Design the middle housing of a hand-turned vacuum ball valve (1e-6 mbar, baked at 150 °C, 2,000 a year), measured from the centre of its 76 mm ball: end caps meet it at 33 mm either side with 77.9 mm spigots, each beside a 78 × 2 O-ring to be squeezed by a quarter, and four M10 bolts with 9 mm shanks pass outside on a 100 mm circle at 45°, slack at times, when the housing must not roll. Upward it holds a 16 mm stem: a bush with a 23 × 1 mm flange from 40.2 and an 18 mm body to 43.7, an O-ring needing a 16.3 mm bore from 44.7 to 48.2, then 22 mm packing, with a nut that may come down to 55.8. The lever's 11 mm wide stop tab turns clockwise by 90° from the pipe's line at 15 to 18 mm radius, reaches down to 50.5 and must be stopped at both ends against 2.1 kN.

This part places the caps, the stem and the stops, and most of it is thin shell, so I cast it in 304 by investment and machine only the inside and the joints. A 78 mm cavity clears the ball by 1 mm. The barrel is 85 outside, a 3.5 mm wall, with 88 mm bands at the ends, where grooves 83.2 wide and 1.5 deep squeeze the O-rings by 25%.

The neck is 28 mm outside and ends at 55, below the nut's lowest place. Its bore steps from 23.5 through 18 and 16.3 to 22, with a 30° lead-in for the O-ring.

Each stop lug thickens from 4.5 mm at its tip to about 6 at the neck. Its top is at 54, so the tab overlaps it by 3.5 mm. Two plain lugs are left for a latch. An ear with an 11 mm hole round one upper bolt, and a rib 0.9 mm from the other, stop the body rolling.

The part in build123d (millimetres):

```python
"""Body."""

from math import radians, sin, sqrt, tan
from build123d import *

EDGE = 0.4  # break on turned edges
BODY_L, BARREL_D = 66, 85
BAND_D, BAND_W, BAND_SLOPE = 88, 8, 0.5
PAD_W, PAD_FOOT_W = 20, 24
PANEL_D, PANEL_W, PANEL_FOOT_W = 87.4, 16, 28
FIELD_L, FIELD_W, FIELD_H, FIELD_R = 22, 14, 0.3, 1.5
NECK_D, NECK_TOP, NECK_BLEND = 28, 55, 2.5
LUG_TOP, LUG_T, LUG_REACH = 54, 3.5, 20.5
STOP_LUG_W, STOP_LUG_ROOT, LATCH_LUG_W = 4.5, 8, 10  # the stop lugs thicken toward the neck
GUIDE_T, GUIDE_R, GUIDE_HOLE = 8, 9, 11
RIB_T, RIB_TOP, RIB_REACH = 5, 38, 30
CAST_EDGE, LUG_EDGE = 0.8, 0.5
CAVITY_D = 78
SEAL_GROOVE_D, SEAL_GROOVE_H = 83.2, 1.5  # squeezes the body seal by 25%
BOLT_CIRCLE, BOLT_ANGLES = 100, (45, 135, 225, 315)
SLOT_FLOOR = 31.5
BLADE_GAP, BLADE_H = 0.7, 6
COLLAR_T = 2
SPOTFACE_D = 23.5
BUSH_D = 18
BUSH_L = 3.5
BUSH_FLANGE_T = 1
LAND_D, LAND_H, LEAD_H, LEAD_ANGLE = 16.3, 3.5, 1, 30  # the stem runs in bush and packing, clear of this land
BOX_D = 22
TAB_W = 11
STEM_FOOT = SLOT_FLOOR + BLADE_GAP
COLLAR_TOP = STEM_FOOT + BLADE_H + COLLAR_T
SPOTFACE_Z = COLLAR_TOP + BUSH_FLANGE_T
BUSH_TOP = COLLAR_TOP + BUSH_L
LAND_Z = BUSH_TOP + LEAD_H
BOX_FLOOR = LAND_Z + LAND_H
ON_BASE = (Align.CENTER, Align.CENTER, Align.MIN)


def disc(d, z0, z1, bore=0):
    """A disc or ring about Z."""
    with BuildPart(mode=Mode.PRIVATE) as part:
        with BuildSketch(Plane.XY.offset(z0)):
            Circle(d / 2)
            if bore:
                Circle(bore / 2, mode=Mode.SUBTRACT)
        extrude(amount=z1 - z0)
    return part.part


def rims(part, *places):
    """The circular edges about Z at these (diameter, height)."""
    circles = part.edges().filter_by(GeomType.CIRCLE)
    return [e for e in circles for d, z in places if abs(2 * e.radius - d) + (e.arc_center - Vector(0, 0, z)).length < 1e-3]


def barrel_pad(d, width, foot, x0, x1):
    """A raised strip along the top of the barrel, with sloping sides."""
    top = sqrt(d**2 - width**2) / 2
    with BuildPart(mode=Mode.PRIVATE) as part:
        with BuildSketch(Plane.YZ.offset(x0)):
            with BuildLine():
                Polyline((-width / 2, top), (-foot / 2, CAVITY_D / 2), (foot / 2, CAVITY_D / 2), (width / 2, top))
                ThreePointArc((width / 2, top), (0, d / 2), (-width / 2, top))
            make_face()
        extrude(amount=x1 - x0)
    return part.part


def guide_ear():
    """The upper rear tie bolt passes through this ear."""
    bolt = BOLT_CIRCLE / 2 * sin(radians(BOLT_ANGLES[0]))
    with BuildPart(mode=Mode.PRIVATE) as ear:
        with BuildSketch(Plane.YZ):
            with Locations((bolt, bolt)):
                Circle(GUIDE_R)
                Rectangle(bolt, 2 * GUIDE_R, align=(Align.MAX, Align.CENTER))
            Rectangle(BOLT_CIRCLE / 2, 2 * GUIDE_R, BOLT_ANGLES[0], align=(Align.MIN, Align.CENTER))
        extrude(amount=GUIDE_T / 2, both=True)
        fillet(ear.faces().filter_by(Axis.X).edges(), CAST_EDGE)
        with Locations(Plane.YZ * Pos(bolt, bolt)):
            Hole(GUIDE_HOLE / 2)
    return ear.part


def neck_lugs():
    """At each end of travel a stop lug lies beside the lever's tab, and under the lever a lug for a latch, which this valve lacks."""
    with BuildPart(mode=Mode.PRIVATE) as lugs:
        with BuildSketch(Plane.XY.offset(LUG_TOP)):
            Rectangle(LUG_REACH, LATCH_LUG_W, align=(Align.MAX, Align.CENTER))
        extrude(amount=-LUG_T)
        for x, width, height in ((0, STOP_LUG_ROOT, STOP_LUG_ROOT), (LUG_REACH, STOP_LUG_W, LUG_T)):  # the stop for open
            with BuildSketch(Plane.YZ.offset(x)), Locations((TAB_W / 2, LUG_TOP)):
                Rectangle(width, height, align=(Align.MIN, Align.MAX))
        loft(ruled=True)
        fillet(lugs.edges(), LUG_EDGE)
        mirror(about=Plane((0, 0, 0), z_dir=(1, 1, 0)))
    return lugs.part


end, band = BODY_L / 2, BODY_L / 2 - BAND_W
with BuildPart() as body:
    # Barrel with a band at each end
    with BuildSketch():
        Polygon((0, 0), (end, 0), (end, BAND_D / 2), (band, BAND_D / 2), (band - BAND_SLOPE, BARREL_D / 2), (0, BARREL_D / 2), align=None)
        mirror(about=Plane.YZ)
    revolve(axis=Axis.X)
    # Stem neck with its lugs
    Cylinder(NECK_D / 2, NECK_TOP, align=ON_BASE)
    fillet(body.edges(Select.NEW), NECK_BLEND)
    add(neck_lugs())
    fillet(body.edges(Select.NEW), LUG_EDGE)
    # The guide ear and a rib beside the upper front bolt keep the neck upright while the bolts are slack
    add(guide_ear())
    fillet(body.edges(Select.NEW), CAST_EDGE)
    Box(RIB_T, RIB_REACH, RIB_TOP, align=(Align.CENTER, Align.MAX, Align.MIN))
    # Pad from the neck to one band
    add(barrel_pad(BAND_D, PAD_W, PAD_FOOT_W, -band, 0))
    # Marking panels, each with a sunk field
    with BuildSketch(mode=Mode.PRIVATE) as outline:
        RectangleRounded(FIELD_L, FIELD_W, FIELD_R)
    field = extrude(outline.sketch, BAND_D, mode=Mode.PRIVATE) - Rot(Y=90) * disc(PANEL_D - 2 * FIELD_H, -end, end)
    with Locations(Rot(X=90), Rot(X=-90)):
        add(barrel_pad(PANEL_D, PANEL_W, PANEL_FOOT_W, -band, band) - field)
    # Ball cavity and the body seals' grooves
    Cylinder(CAVITY_D / 2, BODY_L, rotation=(0, 90, 0), mode=Mode.SUBTRACT)
    with Locations(Rot(Y=90), Rot(Y=-90)):
        add(disc(SEAL_GROOVE_D, end - SEAL_GROOVE_H, end), mode=Mode.SUBTRACT)
    # Stem bore: the bush's seat from inside, the O-ring's lead-in and land, the packing box
    for d, top in ((SPOTFACE_D, SPOTFACE_Z), (BUSH_D, BUSH_TOP), (LAND_D, BOX_FLOOR)):
        add(disc(d, 0, top), mode=Mode.SUBTRACT)
    with Locations((0, 0, BUSH_TOP)):
        Cone(LAND_D / 2 + LEAD_H * tan(radians(LEAD_ANGLE)), LAND_D / 2, LEAD_H, align=ON_BASE, mode=Mode.SUBTRACT)
    add(disc(BOX_D, BOX_FLOOR, NECK_TOP), mode=Mode.SUBTRACT)
    chamfer(rims(body, (NECK_D, NECK_TOP), (BOX_D, NECK_TOP)), EDGE)

result = body.part
```
